Design the front end of a 5.5 kW servo motor, the part that bolts to the machine and carries the front bearing. Stations run back from the mounting face; angles are about the axis.

- Machine: 180 mm square flange, four 13.5 mm holes on a 200 mm circle at 45°, pilot 152.4 h7, 8 high.
- Housing: joint at station 24.5, seat 168 mm across and 4.5 deep, four M8 threads at (77.5, 52) and its quarter turns. An O-ring in the mouth of the seat seals on this part's spigot.
- Bearing 85 × 19 mm, stations 1 to 20, in a steel sleeve 92.14 mm across and 18.5 long.
- Oil seal 62 × 8 mm, front face at station -9.
- A retainer behind the bearing: three M4 screws from the front on a 103 mm circle at 90°, 210° and 330°, each with a bonded sealing washer 7 mm across and 1 thick under its head; two 3 mm dowels on 99 mm at 30° and 150°.
- Coil heads reach forward to station 16, between radii 54 and 78. There are twelve, at 15° and every 30° on; their inner faces are flat, 27 mm wide and 54.2 mm from the axis, so their corners lie at radius 55.9.
- Bearing load 2.4 kN radial, 0.8 kN axial. Much of the motor's heat leaves through this part.
- IP65; 6,000 a year.

Heat and bearing load both want a thick, solid part. The flange is 16 mm and the web behind the pilot at least 17 mm. That is too thick for a pressure die, so it is cast in A356 in a gravity die, with 1° of draft and 1.5 mm of stock on the turned faces.

The sleeve's seat is 92 H7. The 0.14 mm of grip keeps it tight when the aluminium is hot. The shoulder is relieved inside 76 mm, so it meets the bearing's outer ring alone. The hub face stops at station 19.8, which leaves a ring of full width 0.2 mm proud for the retainer to grip. A standard 6209 ring may be up to 0.12 mm narrower; with the face at station 19.9 it would lie 0.02 mm below it, and the retainer would not hold it. At 19.8 even the narrowest ring stands 0.08 mm proud.

The M8 heads sink into 8.5 mm counterbores and stay under the mounting face. The web's rear face lies at station 13, 3 mm clear of the coils. The hub's lobes for the M4 screws reach radius 55.6 beside the coils, but each stands between two of them, over 0.3 mm clear. Dowel holes are reamed to 2.98 mm for a press fit.

The part in build123d (millimetres):

```python
"""Front shield."""

import functools
import math
from build123d import *

FRAME = 180
ARM = 61                            # half width of the four arms of the cross section
ARM_BEVEL, ARM_BLEND = (5, 3), 3    # along and into the flat; both edges are rounded
RECESS_R = 9                        # corner recess, room for the head of an M12 bolt
FLANGE_T, FLANGE_R = 16, 17
MOUNT_CIRCLE, MOUNT_HOLE = 200, 13.5        # the 180 frame's pattern, M12 bolts
PILOT_D, PILOT_H = 152.4, 8                 # 6 inch h7 pilot
TIE_AT = (77.5, 52)                 # one of the four M8 screws of each shield
TIE_HOLE, TIE_BORE, TIE_SEAT_Z = 9, 17, 8.5
HOUSING_Z = (24.5, 145)
SPIGOT_D, SPIGOT_L = (168, 172), (4, 10)    # front and rear; the stator lies between the front seat's step and the rear spigot
SPIGOT_PLAY, CAVITY_R = 0.08, (81, 83)
DRAFT = 1
GRAVITY_STOCK = 1.5
LEAD_IN = 0.5
FACE_STEPS = [(36.5, -9), (37.5, -6.5), (42, -6.5), (43, -4), (61.5, -4), (62.5, -6), (70, -6), (71, -PILOT_H)]     # radius, station
STEP_BLEND = 1.5
SEAL = (45, 62, 8)                  # DIN 3760 AS
SEAL_Z = FACE_STEPS[0][1]
SEAL_LIP_D = 60                     # ledge behind the oil seal
FRONT_BEARING, FRONT_BEARING_Z = (45, 85, 19), 1        # ISO 15, 6209
FRONT_LINER_D = 92
FRONT_RELIEF_D = 76                 # the shoulder meets the outer ring alone
FRONT_HUB_R, FRONT_WEB_Z = 53, 13   # the web is as thick as the flange, to which it leads the heat
FRONT_PARTING_Z = 2
RETAINER_Z = FRONT_BEARING_Z + FRONT_BEARING[2]
FRONT_HUB_Z = RETAINER_Z - 0.2      # even an outer ring 0.12 under width stands proud, so the retainer grips it before it seats
RETAINER_CIRCLE, RETAINER_BORE, RETAINER_SEAT_Z = 103, 7.5, 5
RETAINER_LOBE_R = 4
DOWEL_CIRCLE = 99
DOWEL_DEPTH = 4.5
DOWEL_SEAT = 2.98                                       # reamed undersize, so that an m6 pin is a press fit in the aluminium


def polar(radius, degrees):
    return radius * math.cos(math.radians(degrees)), radius * math.sin(math.radians(degrees))


def turned(point, degrees):
    c, s = polar(1, degrees)
    return point[0] * c - point[1] * s, point[0] * s + point[1] * c


def level(z):
    return Plane.XY.offset(z)


def section(*points):
    """Half of a round piece's section, as radius and station."""
    with BuildSketch(Plane.XZ) as half:
        Polygon(*points, align=None)
    return half.sketch


QUARTERS = (0, 90, 180, 270)
TIES = [turned(TIE_AT, a) for a in QUARTERS]
MOUNTS = [polar(MOUNT_CIRCLE / 2, 45 + a) for a in QUARTERS]
RETAINER_SCREWS = [polar(RETAINER_CIRCLE / 2, a) for a in (90, 210, 330)]
DOWELS = [polar(DOWEL_CIRCLE / 2, a) for a in (30, 150)]


def cross_section():
    """The frame's cross: four bevelled arms, with a recess behind each mounting hole."""
    flat, (along, into) = FRAME / 2, ARM_BEVEL
    quarter = [(flat, ARM - along), (flat - into, ARM), (ARM, ARM), (ARM, flat - into), (ARM - along, flat)]
    with BuildSketch() as cross:
        Polygon(*[turned(p, a) for a in QUARTERS for p in quarter], align=None)
        fillet(cross.vertices().sort_by_distance((0, 0, 0))[4:], ARM_BLEND)
        fillet(cross.vertices().sort_by_distance((0, 0, 0))[:4], RECESS_R)
    return cross.sketch


@functools.cache
def front_shield_casting():
    """Cast in a gravity die, as the solid flange is too thick for a pressure die. The die parts just behind the mounting face."""
    stock, cavity_r = GRAVITY_STOCK, CAVITY_R[0]
    back, hub_top, shoulder, boss = HOUSING_Z[0] + stock, FRONT_HUB_Z + stock, FRONT_BEARING_Z + stock, SEAL_Z - stock
    spigot_end, seat_r, seal_r = back + SPIGOT_L[0], FRONT_LINER_D / 2 - stock, SEAL_LIP_D / 2 - stock
    with BuildPart() as casting:
        with BuildSketch(level(FRONT_PARTING_Z)) as flange:
            RectangleRounded(FRAME, FRAME, FLANGE_R)
        extrude(amount=FLANGE_T - FRONT_PARTING_Z, taper=DRAFT)
        extrude(flange.sketch, amount=-FRONT_PARTING_Z - stock, taper=DRAFT)
        fillet(casting.edges().group_by(Axis.Z)[0], 3)
        extrude(level(FRONT_PARTING_Z) * cross_section(), amount=back - FRONT_PARTING_Z, taper=DRAFT)
        # pilot with the stepped centre, and the spigot
        with BuildSketch(Plane.XZ) as pilot:
            Polygon((0, 0), (0, boss), (FACE_STEPS[0][0] - 0.6, boss), *FACE_STEPS[1:], (PILOT_D / 2 + stock - 0.5, -PILOT_H), (PILOT_D / 2 + stock, 0), align=None)
            fillet([v for v in pilot.vertices() if any(math.dist((v.X, v.Y), step) < 0.01 for step in FACE_STEPS)], STEP_BLEND)
        revolve(axis=Axis.Z)
        revolve(section((0, back), (SPIGOT_D[0] / 2 + stock, back), (SPIGOT_D[0] / 2 + stock - 0.3, spigot_end), (0, spigot_end)), Axis.Z)
        # room for the coil heads
        with BuildSketch(Plane.XZ) as room:
            Polygon((0, spigot_end), (0, hub_top), (FRONT_HUB_R - 0.3, hub_top), (FRONT_HUB_R, FRONT_WEB_Z), (cavity_r - 0.6, FRONT_WEB_Z), (cavity_r, spigot_end), align=None)
            fillet(room.vertices().group_by(Axis.Y)[0], 2)
        revolve(axis=Axis.Z, mode=Mode.SUBTRACT)
        with Locations(*[(x, y, FRONT_WEB_Z) for x, y in RETAINER_SCREWS]):
            Cone(RETAINER_LOBE_R + 0.2, RETAINER_LOBE_R - 0.1, hub_top - FRONT_WEB_Z, align=(Align.CENTER, Align.CENTER, Align.MIN))
        revolve(section((0, boss), (seal_r + 0.4, boss), (seal_r, FRONT_PARTING_Z), (seal_r + 0.1, shoulder), (seat_r - 0.7, shoulder), (seat_r, hub_top), (0, hub_top)),
                Axis.Z, mode=Mode.SUBTRACT)
    return casting.part


def front_bore():
    """From the inside: the liner's seat H7, the bearing's shoulder, and the ledge behind the oil seal."""
    seat_r = FRONT_LINER_D / 2
    return [(seat_r + LEAD_IN, FRONT_HUB_Z), (seat_r, FRONT_HUB_Z - LEAD_IN), (seat_r, FRONT_BEARING_Z), (FRONT_RELIEF_D / 2, FRONT_BEARING_Z),
            (FRONT_RELIEF_D / 2 - 0.5, FRONT_BEARING_Z - 0.5), (SEAL_LIP_D / 2, FRONT_BEARING_Z - 0.5), (SEAL_LIP_D / 2, SEAL_Z + SEAL[2])]


outside, spigot_r, spigot_end = FRAME, (SPIGOT_D[0] - SPIGOT_PLAY) / 2, HOUSING_Z[0] + SPIGOT_L[0]
pilot_r = PILOT_D / 2 - 0.01
with BuildPart() as shield:
    add(front_shield_casting())
    # the seal's boss, mounting face and pilot
    split(bisect_by=level(SEAL_Z))
    revolve(section((pilot_r - 1, -PILOT_H - LEAD_IN), (pilot_r, -PILOT_H + LEAD_IN), (pilot_r, 0), (outside, 0), (outside, -PILOT_H - LEAD_IN)), Axis.Z, mode=Mode.SUBTRACT)
    # joint face and spigot
    revolve(section((CAVITY_R[0] - 2, spigot_end), (spigot_r - LEAD_IN, spigot_end), (spigot_r, spigot_end - LEAD_IN), (spigot_r, HOUSING_Z[0]), (outside, HOUSING_Z[0]),
                    (outside, spigot_end + 3), (CAVITY_R[0] - 2, spigot_end + 3)), Axis.Z, mode=Mode.SUBTRACT)
    # hub face, liner's seat, and the 62 H8 seat of the oil seal
    revolve(section((0, FRONT_HUB_Z + 3), (60, FRONT_HUB_Z + 3), (60, FRONT_HUB_Z), *front_bore(), (SEAL[1] / 2, SEAL_Z + SEAL[2]), (SEAL[1] / 2, SEAL_Z + LEAD_IN),
                    (SEAL[1] / 2 + LEAD_IN, SEAL_Z), (0, SEAL_Z)), Axis.Z, mode=Mode.SUBTRACT)
    with Locations(*[(x, y, FRONT_HUB_Z) for x, y in DOWELS]):
        Hole(DOWEL_SEAT / 2, DOWEL_DEPTH + 0.5)
    with Locations(Plane((0, 0, 0), z_dir=(0, 0, -1), x_dir=(1, 0, 0))):
        with Locations(*[(x, -y) for x, y in MOUNTS]):
            Hole(MOUNT_HOLE / 2, FLANGE_T)
        with Locations(*[(x, -y) for x, y in TIES]):
            CounterBoreHole(TIE_HOLE / 2, TIE_BORE / 2, TIE_SEAT_Z, HOUSING_Z[0])
        with Locations(*[(x, -y) for x, y in RETAINER_SCREWS]):
            CounterBoreHole(4.5 / 2, RETAINER_BORE / 2, RETAINER_SEAT_Z, FRONT_HUB_Z)

result = shield.part
```
